Wanted: a lid for the worm drive of a window cleaning robot, which also carries what lies above. The robot has two drives with the same lid, 120,000 a year. Datum: the pad axis, at the height of the worm's axis, where the gear case ends. The case has 4.2 mm spigots, 0.8 mm high, with screw holes at (52.5, 14), (10, 43.8), (-41.3, 17.3) and (0, -44.8). At the split its 1.6 mm wall encloses a drum 78.6 mm across inside and, along the worm, a trough 12.8 mm wide that ends at y = 27. Toward the motor the trough widens to 23 mm and is open at y = -36.1, where the motor's plate closes it with a gap of 0.2 mm. Inside, the wheel is 77.5 mm across, its shaft ends at 5.6, and the worm's 9 x 4 mm bearing lies at x = 41.06, y = 19 to 23. Circuit boards or a battery holder are screwed on at height 13, at (±48.5, -15) and (±22, 28). The fan is screwed on at 15.5, at (-21, -40.4) and (10, -36). On one drive a battery lies on foam pads, its underside at 9.9. A user's push of up to 100 N reaches the board at (0, 13).

One lid for both drives saves a second mould, so it carries every post that either place needs. PA6-GF30 gives the stiffness for the fan and the push.

The ceiling is at 6.3, which clears the shaft by 0.7 mm. With a 1.6 mm roof the top comes to 7.9 and leaves 2 mm for the battery's foam. The lid holds the upper half of the bearing's seat, so closing it traps the bearing. Four ears have 4.5 mm pockets over the case's spigots.

Six posts rise to the two screw heights. Three of them stand outside the drum, so they start at the split and are cored from below to avoid thick plastic. Ribs tie the freestanding ones to the wall.

The post at (48.5, -15) stands on the trough's wall and bulges 1.5 mm into the trough. With the draft of the post's outside, this bulge would stand out 0.11 mm further at the split than at the ceiling, and catch on the mould's core. So the face inside the trough leans 1° the other way, from a radius of 2.63 mm at the ceiling to 2.52 mm at the split.

For the 100 N push, a 1.4 mm rib crosses the roof at y = 13. It touches the board only within 12 mm of the middle and is 2.2 mm lower beyond. The roof still bends under this load, and that needs a test.

The part in build123d (millimetres):

```python
"""Gear lid. The origin is on the pad axis at the window glass, so the brief's datum lies at Z = 41.5 (WORM_Z)."""

import functools
import math
from build123d import *

THIN_WALL = 1.6  # the lid's walls and roof
DRAFT = 1
SLOPE = math.tan(math.radians(DRAFT))
PAD_Y = 75  # fan axis to each pad axis
SMALL_BOSS, SMALL_PILOT, SMALL_CLEAR = 4.8, 1.75, 2.6  # ISO 7049 ST2.2 tapping screws
BUTTON_Y = -88
BUTTON_D = 12
MODULE = 0.7
TEETH = 108
WORM_PITCH_D = 6  # a slim worm has a steep lead, slides slowly and loses little
LEAD_ANGLE = math.degrees(math.asin(MODULE / WORM_PITCH_D))
LEAD = math.pi * MODULE / math.cos(math.radians(LEAD_ANGLE))
GEAR_PITCH_R = TEETH * LEAD / (2 * math.pi)
WORM_X = GEAR_PITCH_R + WORM_PITCH_D / 2
WORM_Z = 41.5
WORM_END = 25.5
BEARING_Y, BEARING = 19, (4, 9, 4)  # ball bearing 684
MOTOR_Y = -37.5
PLATE_T = 1.2
PLATE_HALF = 12.6
MOUTH_Y = MOTOR_Y + PLATE_T + 0.2
LID_CEILING = 47.8
LID_TOP = LID_CEILING + THIN_WALL
BOX_R, TROUGH = 39.3, 6.4
LID_SCREWS = [(52.5, 14), (10, 43.8), (-41.3, 17.3), (0, -44.8)]
LID_EAR_Z = WORM_Z + 2.6
HOLDER_POSTS = [(-48.5, -15), (48.5, -15)]
LID_POSTS = HOLDER_POSTS + [(-22, 28), (22, 28)]
FAN_POSTS = [(-21, -40.4), (10, -36)]
BOARD_Z = 54.5
INLET_Z = 57


def section(points, plane=Plane.XZ):
    """A closed outline; a third number rounds that corner."""
    with BuildSketch(plane) as sketch:
        Polygon(*[p[:2] for p in points], align=None)
        for x, y, r in (p for p in points if len(p) == 3):
            fillet(sketch.vertices().sort_by_distance((x, y))[0], r)
    return sketch.sketch


def turned(points, arc=360):
    """An (r, z) outline revolved about Z."""
    with BuildPart() as part:
        revolve(section(points, Plane.XZ.rotated((0, 0, -arc / 2 if arc < 360 else 0))), Axis.Z, arc)
    return part.part


def rod(d, z0, z1):
    return turned([(0, z0), (d / 2, z0), (d / 2, z1), (0, z1)])


def post(d, root, tip):
    """A boss or core pin, d at its tip, drafted toward its root."""
    return turned([(0, root), (d / 2 + SLOPE * abs(tip - root), root), (d / 2, tip), (0, tip)])


def pilot(d, mouth, floor, taper=0.55):
    """A screw's pilot hole or a seat, d across at half its depth, with a lead-in."""
    lead, lean = math.copysign(0.4, floor - mouth), (abs(floor - mouth) - 0.4) / 2 * math.tan(math.radians(taper))
    return turned([(0, mouth), (d / 2 + 0.4, mouth), (d / 2 + lean, mouth + lead), (d / 2 - lean, floor), (0, floor)])


def prism(sketch, z0, z1, taper=0):
    """A plan outline from z0 to z1, narrowing by the taper."""
    with BuildPart() as part:
        root = Plane((0, 0, z0), z_dir=(0, 0, z1 - z0))
        extrude(sketch.moved(Pos(0, 0, z0)), abs(z1 - z0), dir=root.z_dir)
        if taper:
            draft(part.faces().filter_by(Axis.Z, reverse=True), root, taper)
    return part.part


def rounded(w, h, r=0):
    with BuildSketch() as sketch:
        RectangleRounded(w, h, r) if r else Rectangle(w, h)
    return sketch.sketch


def rib(a, b, t, root, tip):
    """A drafted rib from a to b in plan, t thick at its root."""
    along = Vector(b) - Vector(a)
    place = Location((Vector(a) + Vector(b)) / 2, (0, 0, math.degrees(math.atan2(along.Y, along.X))))
    return prism(place * rounded(along.length, t), root, tip, 0.7 if abs(tip - root) > 3 else 0)


def gear_box(grow, z):
    """The gear case's room from the split to z, grown by a wall: a drum for the wheel and a trough for the worm, which the motor's plate closes."""
    x, t, face = WORM_X, TROUGH + grow, MOUTH_Y if grow else MOUTH_Y - 3
    mouth, end = PLATE_HALF - 1.1 + grow, WORM_END + 1.5 + grow
    plan = [(x - mouth, face), (x + mouth, face), (x + mouth, MOUTH_Y + 3.5 + grow / 2), (x + t, MOUTH_Y + 10.5 + grow / 2), (x + t, end, 1 + grow), (x - t, end, 1 + grow), (x - t, 0), (x - mouth, 0)]
    if grow:
        plan[5:7] = [(x - mouth, end)]
    with BuildPart() as box:
        add(post(2 * (BOX_R + grow - SLOPE * abs(z - WORM_Z)), WORM_Z, z))
        add(prism(section(plan, Plane.XY), WORM_Z, z, DRAFT))
    return box.part


def gear_half(outer, inner, *fittings):
    """What case and lid share: walls and the seat of the worm's bearing."""
    with BuildPart() as half:
        add([gear_box(THIN_WALL, outer), *fittings])
        with BuildPart(mode=Mode.SUBTRACT):
            add(gear_box(0, inner))
            add(prism(Pos(WORM_X, BEARING_Y + BEARING[2] / 2) * rounded(2 * TROUGH + 2, BEARING[2] + 3.4), inner, WORM_Z, DRAFT), mode=Mode.SUBTRACT)
            add(post(2 * (BOX_R - SLOPE * abs(inner - WORM_Z)), WORM_Z, inner))
        with Locations((WORM_X, BEARING_Y + BEARING[2] / 2, WORM_Z)):
            Cylinder(BEARING[1] / 2, BEARING[2] + 0.2, rotation=(90, 0, 0), mode=Mode.SUBTRACT)
            Cylinder(BEARING[1] / 2 - 0.7, BEARING[2] + 5, rotation=(90, 0, 0), mode=Mode.SUBTRACT)
    return half.part


def ear(point, width, z0, z1):
    """A lug from the gear case's wall out to a screw."""
    tip = Vector(point)
    way = Vector(1, 0) if tip.X > WORM_X else tip.normalized()
    root = Vector(WORM_X + TROUGH + 1, tip.Y) if tip.X > WORM_X else way * (BOX_R + 1)
    with BuildPart() as lug:
        with BuildSketch(Plane.XY.offset(z0)):
            with Locations(tip):
                Circle(width / 2)
            with Locations((tip + root) / 2):
                Rectangle((tip - root).length, width, rotation=math.degrees(math.atan2(way.Y, way.X)))
        extrude(amount=z1 - z0)
    return lug.part


def tie(point, t, root, tip):
    """A rib from the gear case's wall out to a boss."""
    start = (WORM_X + TROUGH + 1, point[1]) if point[0] > WORM_X else Vector(point).normalized() * (BOX_R + 1)
    return rib(start, point, t, root, tip)


@functools.cache
def make_gear_lid():
    y, reach = -BUTTON_Y - PAD_Y, BOX_R - 2
    with BuildPart() as beam:  # bears the board under the button
        add(rib((-reach, y), (reach, y), 1.4, LID_TOP, BOARD_Z))
        with Locations((-reach, y), (reach, y)):
            add(prism(rounded(2 * (reach - BUTTON_D), 4), BOARD_Z - 2.2, BOARD_Z), mode=Mode.SUBTRACT)
    with BuildPart() as bulge:  # the second post's face inside the trough narrows toward the split, so that the core comes out
        with Locations(LID_POSTS[1]):
            add(post(SMALL_BOSS + 2 * SLOPE * (BOARD_Z - LID_CEILING), LID_CEILING + 0.5, WORM_Z))
        add(prism(Pos(WORM_X, LID_POSTS[1][1]) * rounded(2 * TROUGH + THIN_WALL, 8), WORM_Z, LID_TOP), mode=Mode.INTERSECT)
    with BuildPart() as lid:
        add(gear_half(LID_TOP, LID_CEILING, Pos(*LID_POSTS[1]) * post(SMALL_BOSS, WORM_Z, BOARD_Z)))
        for screw in LID_SCREWS:
            add(ear(screw, 6.8, WORM_Z, LID_EAR_Z))
        with Locations(*LID_SCREWS):
            add(rod(4.5, WORM_Z, WORM_Z + 0.8), mode=Mode.SUBTRACT)
            add(rod(SMALL_CLEAR, WORM_Z, LID_EAR_Z), mode=Mode.SUBTRACT)
        add(tie(LID_POSTS[0], 2.4, WORM_Z, LID_TOP))
        with Locations(LID_POSTS[0]):
            add(post(SMALL_BOSS, WORM_Z, BOARD_Z))
        add(bulge.part)
        with Locations(*LID_POSTS[2:]):
            add(post(SMALL_BOSS, LID_TOP, BOARD_Z))
        with Locations(*LID_POSTS):
            add(pilot(SMALL_PILOT, BOARD_Z, LID_CEILING + 1), mode=Mode.SUBTRACT)
        add(tie(FAN_POSTS[0], 2.4, WORM_Z, LID_TOP))
        for place, root in zip(FAN_POSTS, (WORM_Z, LID_TOP)):
            with Locations(place):
                add(post(SMALL_BOSS + 0.2, root, INLET_Z))
                add(pilot(SMALL_PILOT, INLET_Z, LID_TOP), mode=Mode.SUBTRACT)
        with Locations(*LID_POSTS[:2], FAN_POSTS[0]):
            add(post(2.2, WORM_Z, LID_CEILING - 0.5), mode=Mode.SUBTRACT)
        add(beam.part)
    return lid.part


result = make_gear_lid()
```
